Our crash-proof torch holder presses a ring down with three coil springs, each round an M4 screw that stands in the arm below. This part goes on the screw, under a 9 mm washer beneath its head. It has three jobs: keep the spring central, hold the spring's upper end, and stop the ring after 7.5 mm of lift, before the coils close.

The washer's underside is 23.2 mm above the seated ring. The spring is 9 mm outside and 7.2 mm inside, must be 22.2 mm long when seated, and closes solid at 10.8 mm. The ring's hole round the screw is 6.3 mm. Crashes are sudden but rare, and grit is about. Please plan for 3,000 a year.

Length does the stopping: 23.2 mm less 7.5 mm of lift makes the sleeve 15.7 mm long. The spring is then still 14.7 mm long, well short of solid.

It is a small round piece that takes knocks, so I turn it from 11SMnPb30 bar, drill it, part it off and blacken it.

The body is 6.8 mm across, which gives the spring 0.4 mm of play. The 4.2 mm bore slips over the M4 screw. At the top a flange, 9 mm across and 1 mm thick, carries the spring's end and sets its seated length to 22.2 mm.

One compromise remains. The body can hardly be thicker inside the spring, and the ring's hole is 6.3 mm, so the two meet on a rim only 0.25 mm wide when centred. Hard crashes may mark the ring there.

The model, in build123d:

```python
"""Post sleeve. Centres a ring spring, and stops the ring before the coils close."""

from build123d import *

ARM_T = 12
RING_T = 10
RING_Z = ARM_T  # the ring lies flat on the arm, so it tips over its rim whichever way it is pushed
RING_TOP = RING_Z + RING_T
POST_HEAD_Z = 46
WASHER_T = 0.8
RING_LIFT = 7.5
SLEEVE_D, SLEEVE_BORE, SLEEVE_FLANGE_D, SLEEVE_FLANGE_T = 6.8, 4.2, 9, 1
SLEEVE_L = POST_HEAD_Z - WASHER_T - RING_TOP - RING_LIFT


def section(points):
    """Half section of a round piece, from (radius, z) corners."""
    with BuildSketch(Plane.XZ) as half:
        with BuildLine():
            Polyline(*points, close=True)
        make_face()
    return half.sketch


def ring_section(bore, outside, start, end, inner=0.0, outer=0.0):
    """Half section of a ring, with chamfers inside and outside."""
    r, big = bore / 2, outside / 2
    corners = [(r, start + inner), (r + inner, start), (big - outer, start), (big, start + outer), (big, end - outer), (big - outer, end), (r + inner, end), (r, end - inner)]
    return section(list(dict.fromkeys(corners)))


with BuildPart() as sleeve:
    revolve(ring_section(SLEEVE_BORE, SLEEVE_D, 0, SLEEVE_L), Axis.Z)
    revolve(ring_section(SLEEVE_BORE, SLEEVE_FLANGE_D, SLEEVE_L - SLEEVE_FLANGE_T, SLEEVE_L), Axis.Z)

result = sleeve.part
```
